A plate carrier slides along a ground rod over a washer's deck, and a holder carries each end of that rod. Take x outward from the holder's inner face and z from the deck.

- Rod: 10 h6, axis at z = 11. It must be held against sliding and turning, yet come out for service.
- Deck: aluminium 6 thick, with M3 threads at x = 15, 10 to each side of the rod.
- A rubber ring, 21 across and 2 thick, is bonded to the inner face round the rod. The carrier can run against it with 45 N.
- At one end a light gate sits at z = 21 on two M3 screws, 19 apart across the rod, at x = 4.
- A belt runs 21 to one side of the rod's axis.
- Splashes of salt buffer are possible.
- 600 a year, one pattern for both ends.

One block does all the jobs: 20 long, 30 wide and 21 high, milled from 6061 and anodised against splashes. Its width keeps 6 from the belt, and its inner face backs nearly all of the rubber ring.

The bore of 10.02 runs right through, with a lead-in at the inner face. An M4 set screw from above, 12 from that face, locks the rod.

The deck screws stand in counterbores 14.5 deep, which leave 6.5 under their heads, so short M3 x 12 screws reach the deck. The wall between counterbore and rod is 1.7. A carrier that hits with 45 N at height 11 tips the block about its outer edge, 5 from the screws: 45 x 11 / 5 = 99 N, or 50 N a screw, which M3 takes easily.

Both blocks have the gate's threads, so either fits either end.

CAD program (FreeCAD, mm):

```python
"""Rod holder. Here z = 0 is the rod's axis, 11 above the deck; x runs outward from the inner face."""

import FreeCAD as App
import Part
from FreeCAD import Vector

CLEAR = {3: 3.4, 4: 4.5, 5: 5.5}                    # clearance holes
CBORE = {3: 6.5, 4: 8}                              # counterbores for cap screws
PITCH = {3: 0.5, 4: 0.7, 5: 0.8, 6: 1, 10: 1, 12: 1.5, 14: 1.5}
LEAD_IN = 0.4
DECK = 78
ROD_D = 10
ROD_Z = 89
SLIDE_HALF = 10
HOLDER_L, HOLDER_W = 20, 30
HOLDER_SCREWS, HOLDER_SET, FORK_IN = [(15, s * 10) for s in (-1, 1)], 12, 4
FORK_HOLES = [(0, s * 9.5) for s in (-1, 1)]
DOWN = Vector(0, 0, -1)


def hole(point, d, depth, lead_in=0, direction=DOWN):
    """The cutters for a hole from a point on a face into the part."""
    cutters = [Part.makeCylinder(d / 2, depth, point, direction)]
    if lead_in:
        cutters.append(Part.makeCone(d / 2 + lead_in, d / 2, lead_in, point, direction))
    return cutters


def tapped(point, d, depth):
    """A blind thread, with its tap drill two pitches deeper."""
    return hole(point, d, depth) + hole(point, d - PITCH[d], depth + 2 * PITCH[d])


def counterbored(point, d, sunk, depth):
    return hole(point, CLEAR[d], depth) + hole(point, CBORE[d], sunk)


tall = ROD_Z - DECK + SLIDE_HALF
holder = Part.makeBox(HOLDER_L, HOLDER_W, tall, Vector(0, -HOLDER_W / 2, DECK - ROD_Z))

cutters = hole(Vector(0, 0, 0), ROD_D + 0.02, HOLDER_L, LEAD_IN, Vector(1, 0, 0))
for x, y in HOLDER_SCREWS:
    cutters += counterbored(Vector(x, y, SLIDE_HALF), 3, tall - 6.5, tall)
cutters += hole(Vector(HOLDER_SET, 0, SLIDE_HALF), 4, SLIDE_HALF)
for x, y in FORK_HOLES:
    cutters += tapped(Vector(FORK_IN + x, y, SLIDE_HALF), 3, 6.5)

result = holder.cut(cutters)
Part.show(result)
```
